At each end of a transport robot a rubber switch edge, 548 mm long, feels for obstacles close to the floor. It needs a holder on the frame's steel end plate.

- Rubber edge: 20 mm high. Its foot has a neck 11.6 mm wide and 1.5 mm long, then a barb 13.6 mm wide and 2 mm deep, and snaps into a slot along its whole length.
- End plate: flat, with M4 threads 80 and 240 mm either side of the middle, all on the edge's centre line. A 9 mm hole for the sensor's lead lies on the same line, 180 mm from the middle.
- The cover's notch round it is 551 mm wide and leaves 12 mm above that line; the end plate ends 12 mm below it.

People will kick it. The rubber must be replaceable without removing the holder. Quantity: 300 a year.

The rubber wants the same slot over 548 mm, so a constant section is the obvious form: an extruded C in 6063 aluminium, sawn to length, drilled and painted. A simple die is affordable even for this short run.

The C is 20 mm high, like the rubber, and 8 mm deep. Its mouth is 12 mm wide, 0.4 mm more than the neck, and its lips are 1.5 mm thick, as long as the neck, so the 13.6 mm barb locks behind them.

The depth comes from the screws. They sit inside the C, under the rubber. Behind the lips there are 4.5 mm: 2.2 mm for a flat M4 button head, 2 mm for the barb, and a little air. The rubber thus comes off without touching a screw, and covers them when it is on.

Back and flanks are 2 mm thick. Four 4.5 mm holes match the plate's threads, and a 9 mm hole takes the lead with its grommet.

CAD program (FreeCAD, mm):

```python
"""Bumper rail."""

import FreeCAD as App
import Part
from FreeCAD import Vector

BUMPER_L = 548
BUMPER_H = 20
BUMPER_MID = 12
BUMPER_RAIL_T = 8
BUMPER_SCREWS = [(x, BUMPER_MID) for x in (-240, -80, 80, 240)]
BUMPER_LEAD = (180, BUMPER_MID)
GROMMET_HOLE = 9
CLEAR = {3: 3.4, 4: 4.5, 5: 5.5, 6: 6.6, 8: 9, 10: 11}
SIDES = (1, -1)


def cylinders(d, z0, z1, points=((0, 0),)):
    """Cylinders along z in the open part."""
    return [Part.makeCylinder(d / 2, z1 - z0, Vector(x, y, z0)) for x, y in points]


RAIL_BACK_T, RAIL_LIP_T, RAIL_MOUTH = 2, 1.5, 12
BUMPER_RAIL = [(BUMPER_MID + s * y, z) for s in SIDES for y, z in
               [(BUMPER_H / 2, 0), (BUMPER_H / 2, BUMPER_RAIL_T), (RAIL_MOUTH / 2, BUMPER_RAIL_T), (RAIL_MOUTH / 2, BUMPER_RAIL_T - RAIL_LIP_T),
                (BUMPER_H / 2 - RAIL_BACK_T, BUMPER_RAIL_T - RAIL_LIP_T), (BUMPER_H / 2 - RAIL_BACK_T, RAIL_BACK_T)][::s]]


def make_bumper_rail():
    """An extruded C on the frame's end plate, into which the switch edge is clipped.
    y points up from the plate's lower end, 12 mm below the switch edge's centre line; z points outward from the plate's face."""
    points = [Vector(-BUMPER_L / 2, y, z) for y, z in BUMPER_RAIL]
    profile = Part.Face(Part.makePolygon(points + points[:1]))
    rail = profile.extrude(Vector(BUMPER_L, 0, 0))
    holes = cylinders(CLEAR[4], -1, RAIL_BACK_T + 1, BUMPER_SCREWS)
    holes += cylinders(GROMMET_HOLE, -1, RAIL_BACK_T + 1, [BUMPER_LEAD])
    return rail.cut(holes)


result = make_bumper_rail()
Part.show(result)
```
